This is the lower half of a pipette's push button: it turns the plunger rod to set the volume, with an estimated 25 N mm, and carries the domed cap that the thumb rests on. Measured down from the end of the 3 mm steel rod, the rod has two flats 1.8 mm apart down to 8.5 mm and a groove of 2.3 mm diameter from 0.9 to 2.2 mm; the cap's rim, 22.6 mm across, sits at 3.2 mm, and its skirt goes 1.2 mm lower with a snap bead of 19.96 mm diameter 0.6 to 0.8 mm below the rim. A lens held by the cap rests on the rod's end and takes the thumb's push, service staff must be able to pull the button off by hand at about 30 N, still to be tested, and 10,000 a year go through 121 °C steam and ethanol.

Since the lens passes the push straight to the rod, the knob only has to turn the rod, hold on to it and carry the cap. Moulded PP is enough for that. It bears steam and ethanol and flexes well.

It is a shallow dish of 23 mm, just wider than the cap, with a hub round the rod. Over the hub's lowest 3.1 mm, two flats 1.85 mm apart turn the rod.

A post rises from the dish to the rod's end, slit into two fingers with beads that enter the groove. Each finger bends about 0.26 mm over 4.1 mm. Its section at the root is flat towards the slit and round outside, about 1.5 mm deep, and its outside lies 0.86 mm from the neutral axis, which gives a strain near 3 × 0.86 × 0.26 / 4.1² = 4.0%. PP bears that for the moment in which the knob goes on or comes off. The beads slope gently on the side that meets the rod first and at about 45° on the other, so the knob goes on more easily than it comes off.

Inside the rim, a lip of 19.2 mm holds the cap's bead. It stands in only 0.4 mm, so the moulding can be stripped off its core.

The model, in FreeCAD:

```python
"""Knob.

z = 0 is the rim's upper face, where the cap sits, 3.2 mm below the rod's end; z points down the rod.
ROD_TOP and KNOB_TOP are places along the whole pipette, also counted downward.
"""

import math

import FreeCAD as App
import Part
from FreeCAD import Vector

ROD_D = 3
ROD_TOP = -22
FLATS_AF, FLATS_L, CATCH_GROOVE, CATCH_D = 1.8, 8.5, (0.9, 2.2), 2.3  # two flats drive the knob, a groove keeps it on
KNOB_D = 23
KNOB_TOP = -18.8
KNOB_RIM = 2
KNOB_ROOM = 20
KNOB_FLOOR = 2.2
SNAP_H = 0.4
POST_D = 5.3
POST_SLIT = 2.4


def spin(outline):
    """Revolves a closed outline of (station, diameter) corners about z."""
    points = [Vector(d / 2, 0, s) for s, d in outline]
    face = Part.Face(Part.makePolygon(points + points[:1]))
    return face.revolve(Vector(0, 0, 0), Vector(0, 0, 1), 360)


def rectangle(width, depth, z):
    """Draws a rectangle centred on the z axis."""
    x, y = width / 2, depth / 2
    return Part.makePolygon([Vector(-x, -y, z), Vector(x, -y, z), Vector(x, y, z), Vector(-x, y, z), Vector(-x, -y, z)])


hub, post, lip = ROD_TOP + FLATS_L - KNOB_TOP, ROD_TOP - KNOB_TOP, KNOB_ROOM - 2 * SNAP_H
bead, bore, neck = post + CATCH_GROOVE[0], ROD_D + 0.05, CATCH_D + 0.1
knob = spin([(post, bore + 0.05), (post, POST_D), (KNOB_FLOOR, POST_D + 0.15), (1.3, KNOB_ROOM), (0.6, KNOB_ROOM), (0.45, lip), (0, lip), (0, KNOB_D),
             (KNOB_RIM, KNOB_D), (2.7, KNOB_D - 3), (3.8, 11), (hub, 6.5), (hub, bore), (bead + 1.1, bore), (bead + 0.5, neck), (bead + 0.3, neck), (bead - 0.02, bore)])

# flats that turn the rod
flats = Part.makeCylinder(POST_D / 2, hub - KNOB_FLOOR, Vector(0, 0, KNOB_FLOOR))
gap = FLATS_AF + 0.05
flats = flats.cut(Part.makeBox(gap, POST_D + 1, hub - KNOB_FLOOR + 2, Vector(-gap / 2, -(POST_D + 1) / 2, KNOB_FLOOR - 1)))
knob = knob.fuse(flats).removeSplitter()

# two fingers remain, which let go of the rod at about 30 N
widening = 2 * (KNOB_FLOOR - post) * math.tan(math.radians(0.55))
slit = Part.makeLoft([rectangle(POST_D + 0.3 + widening, POST_SLIT + widening, post),
                      rectangle(POST_D + 0.3, POST_SLIT, KNOB_FLOOR)], True, True)
knob = knob.cut(slit).removeSplitter()

result = knob
Part.show(result)
```
